Shoulder drive, first gear stage: design the large wheel. It takes the motor's torque to the hollow input gear of a reducer and lets a 50 mm cable tube pass through its middle.

Datum is the input gear's end face. That gear has a boss 57.84 mm across and 3 high, and six M5 threads on a 90 mm circle. The motor pinion has 28 teeth, module 1.5, 20°, at 96 mm centres, and lies between 7 and 21 mm from the datum. The wheel's far end runs in a 60 × 78 × 10 bearing at 23 to 33 mm. That bearing is pressed on before the wheel is screwed down, so the screws must remain reachable. The gear room is 160 mm in diameter and ends at 23 mm.

Steady torque 43 N m, peak about 100 N m, 1,225 rpm, in grease. Our gear shop can't finish flanks after hardening. 4,000 a year.

At 96 mm centres and module 1.5 the two gears share 128 teeth, so this one has 100. Its 153 mm tip circle leaves 3.5 mm to the room's wall.

The peak gives 100 / 0.075 m = 1.33 kN at the teeth. Over a 12 mm face that is about 165 MPa of bending, modest for case-hardened 16MnCr5. The pinion's teeth are wider by 1 mm each side, so small errors in height don't shorten the contact. With no finishing after hardening, the case is kept thin and the teeth run as hobbed; the centring recess and the bearing seat are ground.

A recess of 57.87 mm H7 centres the wheel on the input gear's boss with 0.03 to 0.06 mm of play, so the wheel lies at most 0.03 mm off the input gear's axis. A plain 58 mm recess would have 0.16 mm of play, and the wheel could be screwed down 0.08 mm off. The six screw heads are sunk in 10 mm counterbores on the 90 mm circle, whose inner edges stand 1 mm outside the bearing, so a key reaches them with the bearing in place. A 64 mm shoulder stops the bearing's inner ring. The 52 mm bore clears the cable tube by 1 mm.

The model, in CadQuery:

```python
"""J2 centre wheel. The brief's datum, the input gear's end face, lies at z = 62, and z rises toward the bearing."""

import math
import cadquery as cq

LEAD_IN = 0.5
LIGHT = 0.012
BOSS, FIT = 57.84, 0.03  # the input gear's boss, and the least play on it of the wheel's recess, which is H7


def polar(r, angle):
    return r * math.cos(math.radians(angle)), r * math.sin(math.radians(angle))


def tooth_flank(module, teeth, backlash, addendum=1, shares=(0, 0.4, 1)):
    """Radius and half angle of an involute tooth from its root to its tip."""
    pitch, pressure = module * teeth / 2, math.radians(20)
    base, root, tip = pitch * math.cos(pressure), pitch - 1.25 * module, pitch + addendum * module

    def half_angle(r):
        roll = math.acos(min(base / r, 1))
        return (math.pi * module / 2 - backlash) / (2 * pitch) + math.tan(pressure) - pressure - math.tan(roll) + roll

    return [(r, half_angle(r)) for r in (root + share * (tip - root) for share in shares)]


def backlash(module):
    """Comes off each spur gear's teeth. The shop has no machine to hone the flanks, so they keep a thin case and run as hobbed"""
    return 0.03 * module


module, count, z0, z1 = 1.5, 100, 70, 82
z, end, width = 62, 85, 10
top = end + width

hub = (102 + 4) / 2
tip = module * (count + 2) / 2
shoulder = (60 + 4) / 2
seat = (60 + LIGHT) / 2
recess = (BOSS + FIT) / 2
bore = (50 + 2) / 2
c = LEAD_IN

# The half section, with a lead-in on each outer corner
body = (
    cq.Workplane("XZ")
    .polyline([
        (recess + c, z), (hub - c, z), (hub, z + c), (hub, z0),
        (tip - c, z0), (tip, z0 + c), (tip, z1 - c), (tip - c, z1),
        (shoulder, z1), (shoulder, end - c), (shoulder - c, end), (seat, end),
        (seat, top - c), (seat - c, top), (bore + c, top), (bore, top - c),
        (bore, z + 4 + c), (bore + c, z + 4), (recess, z + 4), (recess, z + c),
    ])
    .close()
    .revolve(360, (0, 0), (0, 1))
)

# Tooth gaps
flank = tooth_flank(module, count, backlash(module))
gaps = cq.Workplane("XY", origin=(0, 0, z0)).circle(module * (count / 2 + 3))
for k in range(count):
    up, down = ([polar(r, 360 * k / count + way * math.degrees(a)) for r, a in flank] for way in (-1, 1))
    gaps = gaps.moveTo(*up[0]) if k == 0 else gaps.lineTo(*up[0])
    gaps = gaps.threePointArc(up[1], up[2]).lineTo(*down[2]).threePointArc(down[1], down[0])
body = body.cut(gaps.close().extrude(z1 - z0))

# Wheel screws: M5, with their heads on z = 76
result = (
    body.copyWorkplane(cq.Workplane("XY", origin=(0, 0, z1)))
    .polarArray(90 / 2, 0, 360, 6)
    .cboreHole(5.5, 10, z1 - 76)
)
```
